This flat part carries five finger levers and a circuit board on a hand-worn controller. Positions are (x, y) in mm, y toward the fingertips.

1. M3 screws pass at (±31.8, −15), (−27.5, 22), (18.6, 21.5).
2. The board lies 3 mm above. A radio can, 15.8 × 17.6, reaches 0.1 mm below the top face at (11, −19.2).
3. A cable tie snaps into a 3.2 mm hole at (−30, −25), through 3 mm.
4. Knuckles, with their anticlockwise turn: (−51.1, 1.8) 26°; (−35.4, 37) 7°; (−13.4, 44.5) 2°; (6.4, 40.6) 2°; (27.3, 32) 3°.
5. At each, two upright 3 mm plates stand with mid-planes 1.5 and 9.5 mm to the right. Each has a 4 mm tab 7 mm behind the pivot and an M2 screw 0.5 mm behind.
6. A 3 mm lever swings between them, 4 to 7 mm to the right. An edge 1.5 mm ahead stops it.
7. A folded link rests on an edge 9.5 mm ahead (thumb 10.4). Beside the thumb's link a 3.5 mm spring runs down past the edge, its axis 2.1 mm to the left of the knuckle and 8.3 mm ahead at the lower face.
8. Lift per knuckle: 26 N. Yearly: 3,000.

Everything here is a matter of position in one plane, so I cut the part by laser from 3 mm acrylic. Slots, holes and stops then come from one cut and keep their places to each other.

The front edge does the work. At each knuckle a bay 4.2 mm wide lets the 3 mm lever swing down with 0.6 mm on each side, and its end, 1.5 mm ahead of the pivot, is the lever's stop. To the left of the bay the edge runs out to 9.5 mm, or 10.4 at the thumb, where the folded link comes to rest.

The tabs get slots of 3.3 × 4.2 mm. That is 0.2 mm of play along the tab and 0.3 across it, which leaves room for thick sheet and hardly lets the plates turn on their screws. The M2 screws beside them take the 26 N of lift.

A window of 18.8 × 20.6 mm leaves 1.5 mm round the radio can. The thumb's knuckle stands on an ear with a wide neck.

CAD program (FreeCAD, mm):

```python
"""Deck."""

import FreeCAD as App
import Part
from FreeCAD import Vector
from math import acos, atan2, cos, degrees, dist, radians, sin, tan

SHEET = 3  # extruded acrylic, ordered within 5%
M2_CLEAR = 2.3
M3_CLEAR = 3.2
POST_PLAY = 0.2
POSTS = [(-31.8, -15), (31.8, -15), (-27.5, 22), (18.6, 21.5)]
REAR_Y, REAR_HALF, REAR_R = -35, 33.1, 8.5
TAPER = 7.7
WIDEST_Y, DECK_SHOULDER = 0, (41.5, 20)


class Finger:
    def __init__(self, x, y, splay, link, fold):
        self.x, self.y, self.splay = x, y, splay
        self.link, self.fold = link, fold


FINGER_LINK, THUMB_LINK = 34, 56
FINGER_FOLD, THUMB_FOLD = 243, 245  # the way that the folded link points as it lies against the deck
FINGER = (FINGER_LINK, FINGER_FOLD)
FINGERS = [
    Finger(-51.1, 1.8, 26, THUMB_LINK, THUMB_FOLD),
    Finger(-35.4, 37, 7, *FINGER),
    Finger(-13.4, 44.5, 2, *FINGER),
    Finger(6.4, 40.6, 2, *FINGER),
    Finger(27.3, 32, 3, *FINGER),
]
THUMB, INDEX, MIDDLE, RING, LITTLE = FINGERS
PIVOT_H = 9.5
TAB_U, TAB_W, TAB_PLAY = -7, 4, (0.3, 0.2)  # play across and along the tab
BRACKET_SCREW_U = -0.5
DECK_MARGIN, DECK_LAND, DECK_STEP, BAY_PLAY = 5, 8.2, 1.5, 0.6
THUMB_TONGUE, THUMB_CORNER_U = 0.3, 5.5  # the deck's corner gives way to the thumb's straight spring
APEX, APEX_R = (24.8, 9.2), 4
LINK_END_R = 3.7
WASHER_T = 0.8
END_PLAY = 0.1
WASHER_ROOM = WASHER_T + 2 * END_PLAY
FAR_DEPTH = SHEET + WASHER_ROOM
NUT_DEPTH = FAR_DEPTH + SHEET
CHEEK_DEPTH = NUT_DEPTH + WASHER_ROOM
FORK = (SHEET / 2, CHEEK_DEPTH + SHEET / 2)
RADIO_AT = (11, -22.2)
RADIO_CAN = (15.8, 17.6, 2.3)
RADIO_CAN_Y = 3
TIE_AT, TIE_HOLE = (-30, -25), 3.2


def polar(r, angle, about=(0, 0)):
    return about[0] + r * cos(radians(angle)), about[1] + r * sin(radians(angle))


def heading(a, b):
    return degrees(atan2(b[1] - a[1], b[0] - a[0]))


def round_corner(before, corner, after):
    """Start, middle and end of the arc that rounds a corner (x, y, radius), and the angle turned."""
    come, go, r = heading(before, corner), heading(corner, after), corner[2]
    turn = (go - come + 180) % 360 - 180
    leg, side = r * abs(tan(radians(turn / 2))), 90 if turn > 0 else -90
    start = polar(-leg, come, corner)
    return start, polar(-r, come + side + turn / 2, polar(r, come + side, start)), polar(leg, go, corner), turn


def outline(corners):
    """A face from corners (x, y, radius)."""
    arcs = [round_corner(corners[k - 1], c, corners[(k + 1) % len(corners)]) for k, c in enumerate(corners)]
    edges = []
    for k, (start, middle, end, _) in enumerate(arcs):
        edges.append(Part.LineSegment(Vector(*arcs[k - 1][2], 0), Vector(*start, 0)).toShape())
        if corners[k][2]:
            edges.append(Part.Arc(Vector(*start, 0), Vector(*middle, 0), Vector(*end, 0)).toShape())
    return Part.Face(Part.Wire(edges))


def tangent_side(a, b):
    """Direction in which the outer tangent from circle a to circle b (x, y, radius) faces, going anticlockwise."""
    return heading(a, b) - degrees(acos((a[2] - b[2]) / dist(a[:2], b[:2])))


def side_half(y):
    return REAR_HALF + (y - REAR_Y) * tan(radians(TAPER))


def plan(f, depth, u, r=0):
    x, y = polar(u, f.splay + 90, polar(depth, f.splay, (f.x, f.y)))
    return x, y, r


def across(f):
    return Vector(*polar(1, f.splay), 0)


def link_point(f, along):
    return polar(along, f.fold, APEX)


def fold_stop(f):
    """How far forward the deck reaches: the folded link lies against its lower edge."""
    facing = tangent_side((*APEX, APEX_R), (*link_point(f, f.link), LINK_END_R))
    u, w = polar(APEX_R, facing, APEX)
    return u + (w + PIVOT_H + SHEET) * tan(radians(facing))


def deck_corners():
    """At each finger the lever swings down in a narrow bay; bracket and cheek stand beside it, and the link folds against the edge."""
    def bay(f):
        near, far = FAR_DEPTH - BAY_PLAY, NUT_DEPTH + BAY_PLAY
        return [plan(f, far, DECK_LAND, 0.3), plan(f, far, DECK_STEP, 0.5), plan(f, near, DECK_STEP, 0.5), plan(f, near, fold_stop(f), 0.3)]

    reach, beside = fold_stop(INDEX), CHEEK_DEPTH + SHEET + 1
    land, edge = Vector(*plan(INDEX, 0, DECK_LAND)), Vector(*plan(MIDDLE, -DECK_MARGIN, 0))
    way, normal = across(INDEX), across(MIDDLE)
    foot = land + way * ((edge - land).dot(normal) / way.dot(normal))
    return [(-REAR_HALF, REAR_Y, REAR_R), (REAR_HALF, REAR_Y, REAR_R), (side_half(WIDEST_Y), WIDEST_Y, 20), (*DECK_SHOULDER, 20), plan(LITTLE, 14.5, DECK_LAND, 3),
            *bay(LITTLE), plan(LITTLE, -8.5, reach, 1.5), plan(RING, beside, DECK_LAND, 1),
            *bay(RING), plan(RING, -6, reach, 3), plan(MIDDLE, beside, DECK_LAND, 1),
            *bay(MIDDLE), plan(MIDDLE, -DECK_MARGIN, reach, 2), (foot.x, foot.y, 1.5),
            *bay(INDEX), plan(INDEX, -DECK_MARGIN + 0.5, reach, 3), plan(INDEX, -DECK_MARGIN + 1, -17, 4),  # the thumb's ear has a wide neck
            *bay(THUMB), plan(THUMB, THUMB_TONGUE, fold_stop(THUMB), 0.3), plan(THUMB, THUMB_TONGUE, THUMB_CORNER_U, 1), plan(THUMB, -4, THUMB_CORNER_U, 3),
            plan(THUMB, -5, -13, 4), plan(THUMB, 1.5, -13, 3), (-side_half(-3), -3, 2)]


def plate(corners):
    return outline(corners).extrude(Vector(0, 0, SHEET))


def hole(at, diameter):
    return Part.makeCylinder(diameter / 2, SHEET, Vector(at[0], at[1], 0))


cuts = [hole(at, M3_CLEAR + POST_PLAY) for at in POSTS]

# room for the radio module's can
x, y = RADIO_AT[0], RADIO_AT[1] + RADIO_CAN_Y
half_x, half_y = (RADIO_CAN[0] + 3) / 2, (RADIO_CAN[1] + 3) / 2
cuts.append(plate([(x - half_x, y - half_y, 2), (x + half_x, y - half_y, 2), (x + half_x, y + half_y, 2), (x - half_x, y + half_y, 2)]))

cuts.append(hole(TIE_AT, TIE_HOLE))

half_t, half_w = (SHEET + TAB_PLAY[0]) / 2, (TAB_W + TAB_PLAY[1]) / 2
for f in FINGERS:
    for depth in FORK:
        cuts.append(plate([plan(f, depth - half_t, TAB_U - half_w), plan(f, depth + half_t, TAB_U - half_w),
                           plan(f, depth + half_t, TAB_U + half_w), plan(f, depth - half_t, TAB_U + half_w)]))
        cuts.append(hole(plan(f, depth, BRACKET_SCREW_U), M2_CLEAR))

deck = plate(deck_corners()).cut(cuts)

result = deck
Part.show(result)
```
